Two lead batteries, 4.6 kg together, slide into a small indoor robot's frame from the rear. This part ends their travel. Heights are from the top of the base plate, sideways sizes from the frame's centre line.

- The batteries form a block 151 mm wide and 94 high that stands on the base and may sit 2.5 mm off centre.
- Two uprights, 20 mm square, stand ahead of them, centred 90 mm to each side. Each has an M4 thread in its rear face, 40 mm up.
- The batteries' front may end up no more than 3 mm behind the uprights' rear faces.
- A 3 g knock pushes the batteries forward with 135 N.
- 50 a year.

A flat strip across the two uprights does the job. It is laser cut from 2 mm 5052-H32 sheet and needs no bend, and its thickness keeps the batteries within the 3 mm allowed.

It is 200 mm long, so it ends flush with the uprights' outer sides, and 24 mm high. Two 4.5 mm holes, 180 mm apart, take M4 screws. Button heads there stay about 8 mm clear of the cases, even with the batteries off centre.

The cases are stiff and flat. As the strip bows they bear on it near their outer edges. The uprights back the strip as far in as their inner edges, 80 mm from the centre line, at most 7 mm from where the cases bear. Half of 135 N at 7 mm gives about 470 N·mm. The section's 24 × 2²/6 = 16 mm³ turns that into 30 MPa, which this sheet takes without a fold. The corners are rounded to 4 mm.

The part in FreeCAD (millimetres):

```python
"""Battery stop. x runs sideways from the frame's centre line and y runs up, with the top of the base plate at y = -360; z = 0 lies on the uprights' rear faces, and z points to the rear."""

import FreeCAD as App
import Part
from FreeCAD import Vector

SHEET = 2
UPRIGHT = 20
UPRIGHT_X = 90
SIDE_X = UPRIGHT_X + UPRIGHT / 2
STRAP_Z = -320
STRAP_W = 24
CLEAR = {2.2: 2.5, 2.5: 2.9, 2.9: 3.3, 3: 3.4, 4: 4.5, 5: 5.5, 6: 6.6}  # clearance holes


def bore(part, places, d, depth):
    """Plain holes, down from each place, in the given part."""
    holes = [Part.makeCylinder(d / 2, depth, p, Vector(0, 0, -1)) for p in places]
    return part.cut(holes)


STRAP_HOLES = [Vector(s * UPRIGHT_X, STRAP_Z, SHEET) for s in (1, -1)]

stop = Part.makeBox(2 * SIDE_X, STRAP_W, SHEET, Vector(-SIDE_X, STRAP_Z - STRAP_W / 2, 0))
corners = [e for e in stop.Edges if e.BoundBox.ZLength > SHEET / 2]
stop = stop.makeFillet(4, corners)
stop = bore(stop, STRAP_HOLES, CLEAR[4], SHEET)

result = stop
Part.show(result)
```
